At the front of a MIG torch, one part passes welding current from the neck to the contact tip and lets shielding gas out around it. Z runs along the nozzle from the corner of the neck's bend; mm. The neck's live copper tube, 10 outside and 6 inside, ends at Z 66 and is brazed in. A 4 mm wire liner continues through to Z 97, with the gas flowing round it. An insulator with an M14 × 1 thread screws on from the front. It reaches from Z 72 back past the part's rear end, Z 59, and carries the gas nozzle, whose bore is 15.5. The contact tip has an M6 thread 6 long, reaches back to Z 97, and tightens against a face at Z 105. Arc heat and spatter are constant, and tips are changed often. We build 800 torches a year.

Current, gas and three joints meet on one axis, so the holder is turned from bar. Brass C360 conducts well enough over this short length, cuts clean threads and can be brazed.

The rear has a socket 7 mm deep and 10.06 mm wide, which leaves a thin gap for braze round the copper tube. Outside it, the M14 × 1 thread runs from Z 59 to 71 for the insulator.

Ahead of that the body is 11 mm across, leaving 2.25 mm all round in the nozzle for the gas. Two 2 mm holes are drilled right across at Z 84, giving four outlets. Their 12.6 mm² is more than the 7 mm² between the liner and the 5 mm bore, so they don't throttle the flow.

The front is tapped M6 for 10 mm, more than the tip needs, so the tip always seats on the face at Z 105.

The part in CadQuery (millimetres):

```python
"""Tip holder."""

import cadquery as cq

nozzle_thread = (14, 1)
conductor_d = 10
socket_depth = 7
braze_gap = 0.06
ferrule = (42, 56)
bush_collar = 3
bush_end = 72
diffuser_d = 11
diffuser_end = 105
gas_z = 84
tip_thread = 8
socket_d = conductor_d + braze_gap
holder_from = ferrule[1] + bush_collar

collar = (
    cq.Workplane("XY", origin=(0, 0, holder_from))
    .circle(nozzle_thread[0] / 2)
    .extrude(bush_end - 1 - holder_from)
    .edges("%CIRCLE")
    .chamfer(0.7)
)
diffuser = (
    cq.Workplane("XY", origin=(0, 0, holder_from))
    .circle(diffuser_d / 2)
    .extrude(diffuser_end - holder_from)
    .faces(">Z")
    .edges()
    .chamfer(1)
)

piece = (
    collar.union(diffuser)
    .faces("<Z")
    .workplane(origin=(0, 0, holder_from))
    .hole(socket_d, socket_depth)
    .faces("<Z")
    .edges(cq.selectors.RadiusNthSelector(0))
    .chamfer(0.3)
    .faces(">Z")
    .workplane(origin=(0, 0, diffuser_end))
    .cboreHole(5, 6, tip_thread + 2)
)

# gas holes
for plane in ("YZ", "XZ"):
    piece = piece.cut(
        cq.Workplane(plane, origin=(0, 0, gas_z)).circle(2 / 2).extrude(diffuser_d, both=True)
    )

result = piece
```
